This plate carries a server heatsink's fins and presses a copper block onto the processor. Datum: plate centre, underside z = 0, x across the air, y along it.

- Block: 43.6 mm square, R3 corners, rising through the plate to z 3.5. Its flange, 45 (x) × 50 (y), bears at z 0.
- Fin feet rest at z 3.5. Edges at x −31.55 and 32.05 can locate them; hold sideways drift to 0.15 mm during joining. Four fins inside each have openings 4 wide, 1.2 high at y ±35.
- Three 6 mm heat pipes, axes at z 4. Those at y ±9 bend up from x −24, leaning outward 32.5°; the one at y 0 bends up from x 22.35. Radius 12.
- Screws, 4.76 mm, at (±28, ±47). Their 7.2 mm springs stand at z 1, pressing up to 89 N each.

Make heat joints below 200 °C. Room: 82 × 106 mm. 100,000 a year.

The neighbours set the thickness: 3.5 mm brings the top level with the block. I use aluminium 5052-H32 sheet, nickel plated so that low-temperature solder wets it.

The 44 mm window leaves the block 0.2 mm a side. Pockets 8 mm wide and 2.7 mm deep clear the pipes by 0.2 mm below and give the leaning bends room. They leave a 0.8 mm floor, so each side rail is weakest where pipes cross it. There 89 N × 22 mm on a section modulus of 13.4 mm³ gives 146 MPa, against a yield near 190, before the fins help.

Screw holes are 5.2 mm, with 7.5 mm spring seats 2.5 mm deep.

Four 3.5 mm pegs, 1 mm high, stand 0.15 mm from the locating edges. They are half-sheared from the sheet, so they need no added parts. The press also punches window and outline. Pockets, holes and seats are milled, and the plate is tumbled before plating.

The model, in CadQuery:

```python
"""Base plate."""

import cadquery as cq

width, length, plate_t, plate_r = 80, 104, 3.5, 1.5
screw_x, screw_y = 56, 94  # LGA2011 narrow frame, M4 x 0.7
screw_hole, seat_d, seat_depth = 5.2, 7.5, 2.5
window, window_r = 44, 3
pocket_w, pocket_depth, pocket_end = 8, 2.7, 35  # room for the lower pipe bends
peg_d, peg_h, peg_y, peg_play = 3.5, 1, 35, 0.15  # half-sheared pegs that place the fin stack for soldering
low_pitch = 9
fin_pitch = 2.45
flange_w = fin_pitch + 0.1  # it bears on the next fin's rounded fold
end_w = 2.05
KINDS = ("Left fin", "Left short fin", "Middle fin", "Right short fin", "Right fin", "End fin")
STACK = [kind for kind, count in zip(KINDS, (3, 4, 18, 4, 2, 1)) for _ in range(count)]
first_fin = -((len(STACK) - 1) * fin_pitch + end_w) / 2
FIN_X = [first_fin + k * fin_pitch for k in range(len(STACK))]
left_peg = FIN_X[STACK.index("Left short fin") - 1] + flange_w + peg_play + peg_d / 2
right_peg = FIN_X[STACK.index("Right fin")] - peg_play - peg_d / 2
PEGS = [(x, y) for x in (left_peg, right_peg) for y in (-peg_y, peg_y)]
CORNERS = [(sx * screw_x / 2, sy * screw_y / 2) for sx, sy in ((-1, -1), (1, 1), (1, -1), (-1, 1))]
BENDS = [(-1, -low_pitch), (1, 0), (-1, low_pitch)]

opening = cq.Workplane("XY").rect(window, window).extrude(plate_t).edges("|Z").fillet(window_r)
plate = cq.Workplane("XY").rect(width, length).extrude(plate_t).edges("|Z").fillet(plate_r).cut(opening)

plate = (
    plate.faces(">Z")
    .workplane(origin=(0, 0, plate_t))
    .pushPoints([(way * pocket_end / 2, y) for way, y in BENDS])
    .slot2D(pocket_end, pocket_w)
    .cutBlind(-pocket_depth)
)
plate = (
    plate.faces(">Z")
    .workplane(origin=(0, 0, plate_t))
    .pushPoints(CORNERS)
    .cboreHole(screw_hole, seat_d, seat_depth)
)

# each peg, and the pit that it is pushed out of
pegs = cq.Workplane("XY", origin=(0, 0, plate_t)).pushPoints(PEGS).circle(peg_d / 2).extrude(peg_h)
pits = cq.Workplane("XY").pushPoints(PEGS).circle(peg_d / 2).extrude(peg_h)
plate = plate.union(pegs).cut(pits)

result = plate
```
